The crankshaft drives the orbiting scroll of a vacuum pump at 3,200 rpm. Distances in mm from the counterweight's front face.
- Behind, on the main axis: counterweight to 16, shim to 16.5, two 15 mm bore bearings with a spacer between to 55.5, KM2 nut (M15x1) to 60.5.
- Then, 10 mm bore: trim weight 61.5 to 66, coupling hub to 77, clamped by M4 end screw and washer.
- Ahead, on an axis 2 mm off: two like bearings from 6 to 28, KM2 nut to 33.
- Keys on the offset side: 5x5x12 for the counterweight, 3x3x10 for trim weight and hub.
- Between 0.5 and 6 ahead, a 30 mm bore is centred on the offset axis.
- Main bearings stay when the shaft is drawn out forward.
- 660 N forward pull; 0.5 N m at a jam.
- The scrolls' 0.06 mm flank gap depends on the offset.
- 5,000 a year.

Shaft and crank pin are one piece, since a joint would add its error to the 2 mm throw, and the flank gap is only 0.06 mm. A 42CrMo4 bar is turned, hardened, tempered and ground. The main axis runs on centres; for the pin, the main journal is held in a chuck set 2 mm off, the throw within 0.005 mm. A second pair of centres, only 2 mm from the first, would break into it.

The journals are 14.99 mm, a sliding fit in the 15 mm bearings, so the shaft draws out by hand.

Between the two journals stand a 20 mm shoulder for the pin's bearings and a 24.5 mm collar for the counterweight. The collar just covers the offset shoulder, 10 + 2 = 12 mm of its 12.25 mm radius, and clears the 30 mm bore by 0.75 mm.

Each M15 thread ends in a relief that reaches 1 mm inside the bearing, so the nut clamps the ring before its thread runs out. The 10 mm tail stops 0.5 mm short of the hub's end, so the washer clamps hub and trim weight.

CAD program (build123d, mm):

```python
"""Crankshaft, its main axis on Z. Ahead is +Z, the pin is offset to +Y, and the counterweight's front face, against the collar, is at Z = -37."""

import math
from build123d import *

ABOVE = Plane.ZX  # places on it are (Z, X), levels are Y
ORIGIN = [(0, 0)]
PITCH = {3: 0.5, 4: 0.7, 5: 0.8, 6: 1, 8: 1.25}
THROW = 2
BEARING = (15, 35, 11)
SHAFT_D = BEARING[0] - 0.01
BEARING_W = BEARING[2]
SHOULDER_D = 20
COLLAR_D = 24.5
TAIL_D = 10
NUT_THREAD, NUT_H, NUT_RELIEF = 15, 5, 13.4  # DIN 981 KM2
WEIGHT_L = 16
TRIM_T = 4.5
SPACER_L = 17
SHIM_T = 0.5
COUPLING_HUB = 11
PIN_END_Z, SHOULDER_Z, COLLAR_Z = -4, -35, -37
ORBIT_FRONT = PIN_END_Z - NUT_H
ORBIT_Z = ORBIT_FRONT - 2 * BEARING_W
WEIGHT_Z = COLLAR_Z - WEIGHT_L
MAIN_FRONT = WEIGHT_Z - SHIM_T
SPACER_Z = MAIN_FRONT - BEARING_W - SPACER_L
MAIN_Z = SPACER_Z - BEARING_W
THREAD_Z = MAIN_Z - NUT_H - 1
TRIM_Z = THREAD_Z - TRIM_T
TAIL_Z = TRIM_Z - COUPLING_HUB + 0.5
WEIGHT_KEY, TAIL_KEY = (5, 12, 3), (3, 10, 1.8)  # width, length, depth in the shaft: DIN 6885 A
WEIGHT_KEY_Z = WEIGHT_Z + WEIGHT_L / 2
TAIL_KEY_Z = THREAD_Z - 5.5
M4_TAP = (4, 12)


def rounds(places, d, start, end, on=Plane.XY, mode=Mode.SUBTRACT):
    """Cuts (or adds) cylinders between two levels of a plane."""
    with Locations(on.offset((start + end) / 2)), Locations(*places):
        Cylinder(d / 2, abs(end - start), mode=mode)


def tapped(places, tap, mouth, way, on=Plane.XY):
    """Blind tapped holes from the level mouth, drilled two pitches deeper than their thread."""
    d, depth = tap
    rounds(places, d, mouth - way, mouth + way * depth, on)
    rounds(places, d - PITCH[d], mouth, mouth + way * (depth + 2 * PITCH[d]), on)


def turned(outline, mode=Mode.ADD):
    with BuildSketch(Plane.XZ) as half:
        Polygon(*[(d / 2, z) for d, z in outline], align=None)
    revolve(half.sketch, Axis.Z, mode=mode)


def keyway(key, shaft_d, z):
    width, length, depth = key
    with BuildSketch(ABOVE.offset(shaft_d / 2)) as slot, Locations((z, 0)):
        SlotOverall(length, width)
    extrude(slot.sketch, -depth, mode=Mode.SUBTRACT)


def shaft_end(tip, bearing):
    """Thread and relief for a nut, from the tip to the start of the journal, just inside that face of the bearing."""
    way = math.copysign(1, bearing - tip)
    return [(NUT_THREAD - 1.2, tip), (NUT_THREAD, tip + 0.6 * way), (NUT_THREAD, bearing - way), (NUT_RELIEF, bearing - way),
            (NUT_RELIEF, bearing + way), (SHAFT_D, bearing + way)]


with BuildPart() as pin:
    turned([(0, PIN_END_Z), *shaft_end(PIN_END_Z, ORBIT_FRONT), (SHAFT_D, ORBIT_Z), (SHOULDER_D, ORBIT_Z), (SHOULDER_D, SHOULDER_Z), (0, SHOULDER_Z)])
with BuildPart() as shaft:
    turned([(0, TAIL_Z), (TAIL_D - 0.6, TAIL_Z), (TAIL_D, TAIL_Z + 0.3), (TAIL_D, THREAD_Z), *shaft_end(THREAD_Z, MAIN_Z),
            (SHAFT_D, COLLAR_Z), (COLLAR_D, COLLAR_Z), (COLLAR_D, SHOULDER_Z), (0, SHOULDER_Z)])
    add(Pos(Y=THROW) * pin.part)
    keyway(WEIGHT_KEY, SHAFT_D, WEIGHT_KEY_Z)
    keyway(TAIL_KEY, TAIL_D, TAIL_KEY_Z)
    tapped(ORIGIN, M4_TAP, TAIL_Z, 1)

result = shaft.part
```
